The outlet of a pool cleaner's pump steers the machine: its owner turns it up to 40 degrees either way, and it must stay there. Distances are along the jet from the cover's mouth face. The mouth's bore is 68 mm. Inside it, a fixed duct 60 mm across ends at -10 mm and carries an O-ring of 2 mm cord, 50 Shore A with silicone grease, at -14.5 mm, in a groove of 57.4 mm diameter; it should give about 0.5 N m of friction. From below, an M3 screw at +3.5 mm ends 31.5 mm from the axis. The cover's pad round it is 7.4 mm wide and reaches to +7.2 mm, and in as far as the bore. Under the outlet the cover runs on to +18 mm as a scoop 75.6 mm across. On top of the mouth, marks every 10 degrees show the setting. A round flap, 67.4 mm across, closes the outlet and opens 60 degrees on a 2 x 35 mm pin, 29 mm below the axis and 4 mm beyond the flap's seat. The pin is knurled to 2.08 mm over 4 mm at one end. The flap's knuckle is 26 mm wide, and a heel on it, 18 mm wide, meets the seat at 60 degrees. At full speed the jet's swirl is at most 0.08 N m. A 5.6 mm child's finger must not enter. 120,000 a year, in sun and pool water.

Friction alone holds the setting, so the bore at the O-ring decides most. It is 60.7 mm there and squeezes the 2 mm cord by 0.35 mm. The resulting 0.5 N m is six times the swirl, and takes only 13 N at the 78 mm rim. Ridges round the collar give grip.

The part is moulded in ASA for the sun. The screw's tip runs about 1.9 mm deep in an arc groove, which both keeps the collar on and ends its travel at 40 degrees. Only 1 mm of wall remains under the groove; I accept that because the load there is a hand's.

Eight bars and a cross bar, 1.5 mm thick, leave slots of 5.1 mm at the mouth. The flap lies in a recess 69 mm across on a seat round the 54 mm outlet, and two lugs hold its pin.

The part in FreeCAD (millimetres):

```python
"""Nozzle. z = 0 is the flap's seat, 29 mm beyond the cover's mouth face; z runs out along the jet, and x points down.

JET_Z, STOP_X, STOP_Z and SEAT_X are places in the whole machine: X from its middle, with the mouth face at 148, and Z up from the pool's floor.
"""

import math
import FreeCAD as App
import Part
from FreeCAD import Vector

JET_Z = 126  # the jet's axis
SKIN = 2.5
DRAFT, RIB_DRAFT = 1, 0.6
STOP_X, STOP_Z = 151.5, 82.5  # nozzle's stop screw
SEAT_X, NOZZLE_L, NOZZLE_R, NOZZLE_BORE_R = 177, 53, 33.7, 30.4
NOZZLE_RIM_R, NOZZLE_RIM_H, NOZZLE_RECESS_R, JET_R = 39, 5, 34.5, 27
FLUTES, FLUTE_W, FLUTE_R, FLUTE_L = 20, 5.5, 36.2, 28
SHORT_FLUTE_L, SHORT_FLUTES_TO = 21, 60  # underneath, within this angle, they end before the stop screw's pad
NOZZLE_SET = 40
PIN_X = 29
PIN_Z = 4
PIN_D = 2
PIN_L = 35
KNUCKLE_R = 2.6
KNUCKLE_Y = 13
HEEL_W = 18
GUARD_BARS, GUARD_PITCH, GUARD_T, GUARD_DEEP = 8, 6.6, 1.5, 5  # slots of 5.1 stop the 5.6 child's finger of IEC 61032

ORIGIN, X_AXIS, Z_AXIS = Vector(0, 0, 0), Vector(1, 0, 0), Vector(0, 0, 1)


def tan(degrees):
    return math.tan(math.radians(degrees))


def outline(points, z=0.0, grow=0.0):
    """A wire at height z from counterclockwise corners (u, v) or (u, v, radius), moved outward by grow."""
    corners = [Vector(p[0], p[1], z) for p in points]
    runs = []
    for k, corner in enumerate(corners):
        into = (corner - corners[k - 1]).normalize()
        away = (corners[(k + 1) % len(corners)] - corner).normalize()
        sides = Vector(into.y + away.y, -into.x - away.x, 0)
        corner = corner + sides * (grow / (1 + into.dot(away)))
        if len(points[k]) == 2:
            runs.append([corner])
            continue
        radius = points[k][2] + grow
        half = math.acos(into.dot(away)) / 2
        crown = corner + (away - into).normalize() * (radius / math.cos(half) - radius)
        runs.append([corner - into * (radius * math.tan(half)), crown, corner + away * (radius * math.tan(half))])
    edges = []
    for run, following in zip(runs, runs[1:] + runs[:1]):
        if len(run) == 3:
            edges.append(Part.Arc(*run).toShape())
        edges.append(Part.LineSegment(run[-1], following[0]).toShape())
    return Part.Wire(edges)


def box(u0, u1, v0, v1, radius=None):
    return [(u, v, radius) if radius else (u, v) for u, v in ((u0, v0), (u1, v0), (u1, v1), (u0, v1))]


def prism(points, start, end, draft):
    """The outline drawn from z = start to z = end, narrowing by the draft."""
    first = outline(points, start)
    last = outline(points, end, -abs(end - start) * tan(draft))
    return Part.makeLoft([first, last], True, True)


def section(points):
    """A half section (radius, z) to revolve about Z."""
    return Part.Face(outline(points)).rotated(ORIGIN, X_AXIS, 90)


def spaced(count, first=0):
    return [first + 360 * k / count for k in range(count)]


def nozzle_groove():
    """The stop screw's tip runs in it."""
    z, floor = STOP_X - SEAT_X, JET_Z - STOP_Z - 12.4
    half = NOZZLE_SET + math.degrees(math.asin(1.5 / (floor + 0.8)))
    groove = section(box(floor, NOZZLE_R + 1, z - 1.7, z + 1.7)).revolve(ORIGIN, Z_AXIS, 2 * half)
    return groove.rotated(ORIGIN, Z_AXIS, -half)


nozzle = section([(NOZZLE_BORE_R + 0.6, -NOZZLE_L), (NOZZLE_R - 1, -NOZZLE_L), (NOZZLE_R - 0.7, 1 - NOZZLE_L), (NOZZLE_R, -SKIN), (NOZZLE_RIM_R - 0.2, -SKIN, 1.5), (NOZZLE_RIM_R, 0), (NOZZLE_RIM_R - 0.3, NOZZLE_RIM_H, 2), (NOZZLE_RECESS_R + 0.2, NOZZLE_RIM_H, 1),
                  (NOZZLE_RECESS_R, 0), (JET_R, 0), (JET_R + 0.1, -1.5), (NOZZLE_BORE_R - 0.6, -4.5), (NOZZLE_BORE_R + 0.05, 2 - NOZZLE_L)]).revolve(ORIGIN, Z_AXIS, 360)
added = []
for angle in spaced(FLUTES):
    length = SHORT_FLUTE_L if min(angle, 360 - angle) < SHORT_FLUTES_TO else FLUTE_L
    flute = prism(box(NOZZLE_R - 2.4, FLUTE_R, -FLUTE_W / 2, FLUTE_W / 2, 1.8), -1, -length, DRAFT)
    added.append(flute.rotated(ORIGIN, Z_AXIS, angle))
added.append(prism(box(-NOZZLE_RIM_R - 1.2, 2 - NOZZLE_RIM_R, -1.2, 1.2, 1), 0, 3.5, DRAFT))  # pointer
nozzle = nozzle.multiFuse(added)

lug = section([(PIN_X - KNUCKLE_R, -1), (PIN_X + 4.6, -1), (PIN_X + 4.6, NOZZLE_RIM_H - 0.4), (PIN_X + KNUCKLE_R, PIN_Z + KNUCKLE_R, 1.5), (PIN_X - KNUCKLE_R + 0.1, PIN_Z + KNUCKLE_R, 2.4)])
for side in (-1, 1):
    foot = lug.translated(Vector(0, -side * (KNUCKLE_Y + 0.3), 0))
    nozzle = nozzle.fuse(foot.extrude(Vector(0, -side * (PIN_L / 2 - KNUCKLE_Y - 0.3), 0)))
    # the pin's way in, and its lead-in
    near, far = sorted((side * PIN_L / 2, side * NOZZLE_RIM_R))
    nozzle = nozzle.cut(prism(box(PIN_X - 1.5, PIN_X + 1.5, near, far), PIN_Z - 1.5, 2 * NOZZLE_RIM_H, -DRAFT))
    lead_r = (PIN_D + 0.6) / 2
    nozzle = nozzle.cut(Part.makeCone(lead_r, lead_r - 0.6 * tan(30), 0.6, Vector(PIN_X, -side * PIN_L / 2, PIN_Z), Vector(0, side, 0)))

# finger guard
guard = prism(box(-GUARD_T / 2, GUARD_T / 2, -NOZZLE_R, NOZZLE_R), 0, -GUARD_DEEP, RIB_DRAFT)
bars = []
for k in range(GUARD_BARS):
    y = GUARD_PITCH * (k - (GUARD_BARS - 1) / 2)
    bars.append(prism(box(-NOZZLE_R, NOZZLE_R, y - GUARD_T / 2, y + GUARD_T / 2), 0, -GUARD_DEEP, RIB_DRAFT))
guard = guard.multiFuse(bars)
nozzle = nozzle.fuse(guard.common(Part.makeCylinder(NOZZLE_BORE_R + 0.5, GUARD_DEEP, Vector(0, 0, -GUARD_DEEP))))

nozzle = nozzle.cut(prism(box(PIN_X + 3, PIN_X + 7, -HEEL_W / 2 - 0.5, HEEL_W / 2 + 0.5), 0, NOZZLE_RIM_H + 1, -DRAFT))  # room for the flap's heel
nozzle = nozzle.cut(Part.makeCylinder(PIN_D / 2, 2 * NOZZLE_RIM_R, Vector(PIN_X, -NOZZLE_RIM_R, PIN_Z), Vector(0, 1, 0)))
nozzle = nozzle.cut(nozzle_groove())

result = nozzle.removeSplitter()
Part.show(result)
```
